An air cylinder screws onto a threaded neck. Turning it sets a gap of 0.5 to 0.7 mm between its push rod and the bar that the rod pushes; a wider gap would cut the bar's 7 mm stroke short. Something must then hold that setting through a million strokes.

- Neck thread: M58 × 1.5, 19 mm long; the cylinder needs the last 13 mm. In front of the thread is a relief, 3 mm long and 55.7 mm across.
- Cylinder's front face: flat, from the thread out to 76 mm diameter.
- A motor cable and hoses run alongside, outside 76 mm diameter.
- Axial load: up to 5 kN.
- Set by hand from the side, as the hoses leave no room for a tool from behind.
- Coolant mist; 600 a year.

A plain jam nut does this. Tightened against the cylinder's face, it loads both threads and stops the cylinder turning, at any gap. On the 1.5 mm pitch, 0.4 of a turn back from touching gives 0.6 mm, and 24° either way stays within the limits, so the setting is easy to make.

The ring is 6 mm long, all that the cylinder leaves of the thread. That is four turns, and 5 kN shears them by about 5,000 / (π × 56.4 × 6 × 0.75) = 6 MPa, low for 6061. To be slackened, the ring backs off over the relief. The outside is 70 mm, inside the cylinder's face and 3 mm clear of the cable.

Thread and bearing face are cut in one chucking, because a face out of square would tilt the cylinder as it tightens. Three 3 mm holes in the rim take a pin spanner from the side. Anodising protects the ring from the mist.

CAD program (FreeCAD, mm):

```python
"""Lock ring. Locks the cylinder on the neck once the push rod's gap is set."""

import FreeCAD as App
import Part
from FreeCAD import Vector


def spaced(count, first=0):
    return [first + 360 * k / count for k in range(count)]


M58 = (58, 1.5)
EDGE = 0.3
OUTER_EDGE = 0.6
LOCK_RING_D = 70
LOCK_RING_AT = 478
CYLINDER_AT = 484
LOCK_RING_L = CYLINDER_AT - LOCK_RING_AT
SPANNER_HOLE_D = 3
SPANNER_HOLE_DEPTH = 3

# Ring section with its chamfers, revolved about Z
outer = LOCK_RING_D / 2
inner = M58[0] / 2
section = Part.makePolygon([
    Vector(inner + EDGE, 0, 0),
    Vector(outer - OUTER_EDGE, 0, 0),
    Vector(outer, 0, OUTER_EDGE),
    Vector(outer, 0, LOCK_RING_L - OUTER_EDGE),
    Vector(outer - OUTER_EDGE, 0, LOCK_RING_L),
    Vector(inner + EDGE, 0, LOCK_RING_L),
    Vector(inner, 0, LOCK_RING_L - EDGE),
    Vector(inner, 0, EDGE),
    Vector(inner + EDGE, 0, 0),
])
ring = Part.Face(section).revolve(Vector(0, 0, 0), Vector(0, 0, 1), 360)

# Spanner holes, from the rim towards the axis
hole = Part.makeCylinder(
    SPANNER_HOLE_D / 2, SPANNER_HOLE_DEPTH, Vector(outer, 0, LOCK_RING_L / 2), Vector(-1, 0, 0)
)
for angle in spaced(3, 80):
    ring = ring.cut(hole.rotated(Vector(0, 0, 0), Vector(0, 0, 1), angle))

result = ring
Part.show(result)
```
